Carries a push pin outside a housing and is driven up and down from inside. Datum: housing centre; x forward, z up; mm; arm at the top of its stroke.
- Stroke 12 down, plus 0.3 to a stop at each end.
- Wall: x = 15.65 to 17.25, slot 8.4 wide, z = −0.7 to 15. The arm goes in from behind.
- Guides: wall behind the slot, ribs at y = ±5.15, bed at x = 10.9, side rail at y = −1.3 up to x = 13.75.
- Lower stop at z = −14.7.
- Pinion: module 0.8, 12 teeth, shift 0.3, axis along x at y = 5.9, z = 0.6, x = 11.05 to 14.05.
- Push pin: axis x = 25.05; T-head 4.7 wide and 1.15 thick on a 3.04 neck, pushed in from +y; detent pips.
- Button force: 20 N upward on the pin.
- Greased, −10 to 45 °C, white.
- 300,000 a year.

Sliding, tooth load and a visible outside meet in one piece, so it is moulded in acetal, which runs well on plastic guides. A separate rack would add a joint in the load path.

- The slider plate is 10 mm wide and 17.1 mm long. The length keeps it from cocking under a load 9.55 mm ahead of its face, with 0.15 mm of play a side.
- The rack's back runs 0.1 mm from the rail, which takes the pinion's side thrust. Tooth roots have a 0.25 mm radius.
- The neck is 3.1 mm thick, with a 1.2 mm radius where it meets the block.
- The block is 14.8 mm high, to pass the 15.7 mm slot. A pocket 5.6 mm deep leaves 1.6 to 1.8 mm behind, beside and below it, and 3 mm above, so the block sinks less in cooling.
- The T-slot opens to the same side as the pocket, so one core forms both. Small seats in its sides take the pips.

CAD program (FreeCAD, mm):

```python
"""Arm with rack slider. Arm, slider and rack in one: the block passes through the shell's slot from inside."""

import FreeCAD as App
import Part
from FreeCAD import Vector
from math import pi, radians, sqrt, tan

CUBE = 34.5
HALF = CUBE / 2
DRAFT = 0.5
WALL = 1.6
ROOM = HALF - WALL  # half the cavity, at the front wall
STROKE = 12.0
OVERTRAVEL = 0.3  # from each end of the stroke to the hard stop
ARM_TOP, ARM_W, NECK_T = 14.7, 7.2, 3.1
SLOT_H = NECK_T + STROKE + 2 * OVERTRAVEL
SLOT_Z = ARM_TOP + OVERTRAVEL - SLOT_H / 2
ARM_GAP, BLOCK_L, BLOCK_H = 4.2, 7.2, 14.8
ARM_R, ARM_EDGE_R, THROAT_R = 1.1, 0.4, 1.2
PIN_X = HALF + ARM_GAP + BLOCK_L / 2
BLOCK_Z = ARM_TOP - BLOCK_H
POCKET_W, POCKET_H, POCKET_R, POCKET_Z = 3.6, 7.8, 0.9, 7.9
POCKET_DEEP = 5.6
TEE_W, TEE_T, TEE_LIP, TEE_THROAT = 4.8, 1.2, 1.1, 3.1
PIP_Y = 2.6
PIP_R = 0.8
PIP_SEAT = 0.03
SLIDE_PLAY = 0.15
CASE_X = 10.9  # face of the bed behind the slider
SLIDER_BACK, SLIDER_FACE = CASE_X + SLIDE_PLAY, ROOM - SLIDE_PLAY
SHUTTER_W, SHUTTER_T = 10.0, 1.3
BAND_W, BAND_H = 5.6, 0.3  # raised band behind the slot
SLIDER_BOTTOM = -2.4
SPINE_Y = -1.2  # back of the rack
PRESSURE_ANGLE = 20
RACK_PINION = (0.8, 12, 0.3)
BACKLASH = 0.15  # in modules, taken off the thickness of the rack's teeth
RACK_ROOT_R = 0.25


def pitch_r(gear):
    return gear[0] * gear[1] / 2


OUTPUT_AT = (5.9, 0.6)
RACK_Y = OUTPUT_AT[0] - pitch_r(RACK_PINION) - RACK_PINION[0] * RACK_PINION[2]
RACK_ROOT_Y = RACK_Y - 1.25 * RACK_PINION[0]


def outline(corners, y, inset):
    """Square-cornered profile at y, drawn inwards by inset; corners are (x, z, radius), counterclockwise in X and Z."""
    points = [Vector(x, y, z) for x, z, r in corners]
    bends = []
    for i, (x, z, r) in enumerate(corners):
        d1 = (points[i] - points[i - 1]).normalize()
        d2 = (points[(i + 1) % len(points)] - points[i]).normalize()
        turn = round(d1.x * d2.z - d1.z * d2.x)  # 1 at an outer corner, -1 at an inner one
        corner = points[i] + (d2 - d1) * (turn * inset)
        radius = r - turn * inset if r else 0.0
        middle = corner + (d2 - d1) * (radius * (1 - 1 / sqrt(2)))
        bends.append((corner - d1 * radius, middle, corner + d2 * radius, r))
    edges = []
    for i, (start, middle, end, r) in enumerate(bends):
        edges.append(Part.LineSegment(bends[i - 1][2], start).toShape())
        if r:
            edges.append(Part.Arc(start, middle, end).toShape())
    return Part.Wire(edges)


def drafted(corners, y, length, angle):
    """Solid from the profile at y towards -Y, narrowing by the draft angle."""
    inset = length * tan(radians(angle))
    return Part.makeLoft([outline(corners, y, 0), outline(corners, y - length, inset)], True, True)


def rounded_rectangle(x, z, width, height, radius):
    """Corners of a rectangle centred at x, z."""
    return [(x - width / 2, z - height / 2, radius), (x + width / 2, z - height / 2, radius),
            (x + width / 2, z + height / 2, radius), (x - width / 2, z + height / 2, radius)]


def tee_level(width, radius, z, height):
    """One level of the T-joint: round about the pin, open to the arm's far side."""
    level = Part.makeBox(width, (width + ARM_W) / 2, height, Vector(PIN_X - width / 2, -width / 2, z))
    return level.makeFillet(radius, [e for e in level.Edges
                                     if e.BoundBox.ZLength > height / 2 and e.CenterOfMass.y < 0])


def pips(height):
    """The two rounds of the push pin's detent, standing a height beyond the sides of the T-slot."""
    pip = Part.makeCylinder(PIP_R, TEE_T, Vector(PIN_X - TEE_W / 2 - height + PIP_R, PIP_Y, BLOCK_Z + TEE_LIP))
    return [pip, pip.mirror(Vector(PIN_X, 0, 0), Vector(1, 0, 0))]


block_back, block_front, neck_z = HALF + ARM_GAP, HALF + ARM_GAP + BLOCK_L, ARM_TOP - NECK_T
module = RACK_PINION[0]
slider_z, slider_l = (ARM_TOP + SLIDER_BOTTOM) / 2, ARM_TOP - SLIDER_BOTTOM

# Neck and block
side = [(SLIDER_FACE - SHUTTER_T / 2, ARM_TOP, 0), (SLIDER_FACE - SHUTTER_T / 2, neck_z, 0),
        (block_back, neck_z, THROAT_R), (block_back, BLOCK_Z, 0),
        (block_front, BLOCK_Z, 0), (block_front, ARM_TOP, ARM_R + 0.1)]
arm = drafted(side, 0, ARM_W / 2, DRAFT)
flank = min(arm.Faces, key=lambda f: f.CenterOfMass.y).Edges
arm = arm.makeFillet(ARM_R, [e for e in flank
                             if e.CenterOfMass.z > ARM_TOP - 0.5 or e.CenterOfMass.x > block_front - 0.5])
under = [e for e in arm.Edges if e.CenterOfMass.y < -0.1 and e.CenterOfMass.x > SLIDER_FACE]
arm = arm.makeFillet(ARM_EDGE_R, [e for e in under
                                  if e.CenterOfMass.z < BLOCK_Z + 0.1
                                  or e.CenterOfMass.y < 0.01 - ARM_W / 2
                                  and e.CenterOfMass.x < block_back + 0.1
                                  and e.CenterOfMass.z < neck_z + 0.1])

# The slider's plate closes the slot below the neck
plate = drafted(rounded_rectangle(SLIDER_FACE - SHUTTER_T / 2, slider_z, SHUTTER_T, slider_l, 0.4),
                0, SHUTTER_W / 2, DRAFT)
arm = arm.fuse(plate).removeSplitter()

# It is set back on each side of a band, between the lands at its ends
arm = arm.cut(Part.makeBox(2 * BAND_H, SHUTTER_W, STROKE,
                           Vector(SLIDER_FACE - BAND_H, -BAND_W / 2 - SHUTTER_W, SLOT_Z - SLOT_H / 2 - OVERTRAVEL)))
arm = arm.fuse(arm.mirror(Vector(0, 0, 0), Vector(0, 1, 0))).removeSplitter()

# Rack with round roots
half = module * (pi / 2 - BACKLASH) / 2
slope = module * tan(radians(PRESSURE_ANGLE))
profile = [(SPINE_Y, SLIDER_BOTTOM), (RACK_ROOT_Y, SLIDER_BOTTOM)]
for k in range(-1, 6):
    z = OUTPUT_AT[1] + (k + 0.5) * pi * module
    profile += [(RACK_ROOT_Y, z - half - 1.25 * slope), (RACK_Y + module, z + slope - half),
                (RACK_Y + module, z + half - slope), (RACK_ROOT_Y, z + half + 1.25 * slope)]
profile[-2:] = [(RACK_Y + module, ARM_TOP), (SPINE_Y, ARM_TOP)]  # the last tooth is cut off at the top
points = [Vector(SLIDER_BACK, y, z) for y, z in profile]
rack = Part.Face(Part.makePolygon(points + points[:1])).extrude(
    Vector(SLIDER_FACE - SHUTTER_T / 2 - SLIDER_BACK, 0, 0))
rack = rack.makeFillet(RACK_ROOT_R, [e for e in rack.Edges
                                     if e.BoundBox.XLength > 1
                                     and abs(e.CenterOfMass.y - RACK_ROOT_Y) < 1e-4
                                     and abs(e.CenterOfMass.z - slider_z) < slider_l / 2 - 0.1])
arm = arm.fuse(rack).removeSplitter()

# Pocket that cores the block
arm = arm.cut(drafted(rounded_rectangle(PIN_X, BLOCK_Z + POCKET_Z, POCKET_W, POCKET_H, POCKET_R),
                      ARM_W / 2, POCKET_DEEP, 2 * DRAFT))

# T-slot for the push pin
arm = arm.cut(tee_level(TEE_THROAT, 1.5, BLOCK_Z, TEE_LIP))
arm = arm.cut(tee_level(TEE_W, 1.0, BLOCK_Z + TEE_LIP, TEE_T))

# Seats of the detent
for pip in pips(PIP_SEAT):
    arm = arm.cut(pip)

result = arm.removeSplitter()
Part.show(result)
```
